Reverse gear needs an idler between two other gears, close to the gearbox's left wall. This pin carries the idler on needles that run directly on it.

Distances run outward from the gearbox's middle plane:
- idler: from 42.5 to 54.5 mm, with a 14 × 20 × 12 mm needle bearing;
- spacer ring: from 54.7 to 58.2 mm;
- iron wall: from 59 to 72 mm, with a 13.96 mm bore;
- a cap on the wall's outer face, with a hole for an M6 screw.

Nothing supports the pin on the inner side, and it must keep the idler from drifting inward. Neighbouring teeth pass 16 mm from its axis. The idler turns at up to 4,000 rpm and loads the pin with 4 kN in reverse. It must never work loose into the gears.

Needles need a hard track, so the pin is turned from 16MnCr5, case-hardened and ground to 13.99 mm. In the wall's 13.96 mm bore that makes a press fit of 0.03 mm, 12 mm long, as the pin's end has a 1 mm chamfer.

It is a cantilever. The 4 kN acts 10.5 mm from the wall, which gives 42 N m and 159 MPa, as the 5 mm core hole of the pin's thread reaches just past the wall's inner face. That is low enough to do without an inner support.

A head on the inner end keeps the idler in place. It is 25 mm across, so it overlaps the gear's body outside the 20 mm bearing and still leaves 3.5 mm to the passing teeth. It is 3 mm thick and leaves the idler 0.2 mm.

The pin goes in from inside the case and is pressed outward. An M6 thread in its outer end takes the screw through the cap, so it can't creep back among the gears.

CAD program (OpenSCAD, mm):

```openscad
// Reverse pin. Pressed outward into the wall, and held by a screw through the input cap. Its head and the spacer keep the idler in line.

$fn = 96;
eps = 0.01;

CAP_THREAD = 11;
SHIFT_STEP = 14;
LOW_Y = 14.5;
SHIFT = 2 * SHIFT_STEP;
END_GEAR_Y = LOW_Y + SHIFT;
// HK 1412
REVERSE_PIN_D = 14;
REVERSE_BUSH_D = 20;
JOURNAL = 0.01;
FACE_Y = 72;

r = (REVERSE_PIN_D - JOURNAL) / 2;
head = END_GEAR_Y - 0.2;
rim = REVERSE_BUSH_D / 2 + 2.5;
rim_chamfer = 0.5;
end_chamfer = 1;

// A blind thread down from z = 0, with its core hole three pitches deeper.
module tapped_hole(d, depth, pitch) {
    core = (d - pitch) / 2;
    rotate_extrude()
        polygon([
            [0, eps],
            [d / 2, eps],
            [d / 2, -depth],
            [core, -depth],
            [core, -depth - 3 * pitch],
            [0, -depth - 3 * pitch - core * 0.36]
        ]);
}

module pin() {
    difference() {
        rotate_extrude()
            polygon([
                [0, head - 3],
                [rim - rim_chamfer, head - 3],
                [rim, head - 3 + rim_chamfer],
                [rim, head],
                [r, head],
                [r, FACE_Y - end_chamfer],
                [r - end_chamfer, FACE_Y],
                [0, FACE_Y]
            ]);
        translate([0, 0, FACE_Y])
            tapped_hole(6, CAP_THREAD, 1);
    }
}

pin();
```
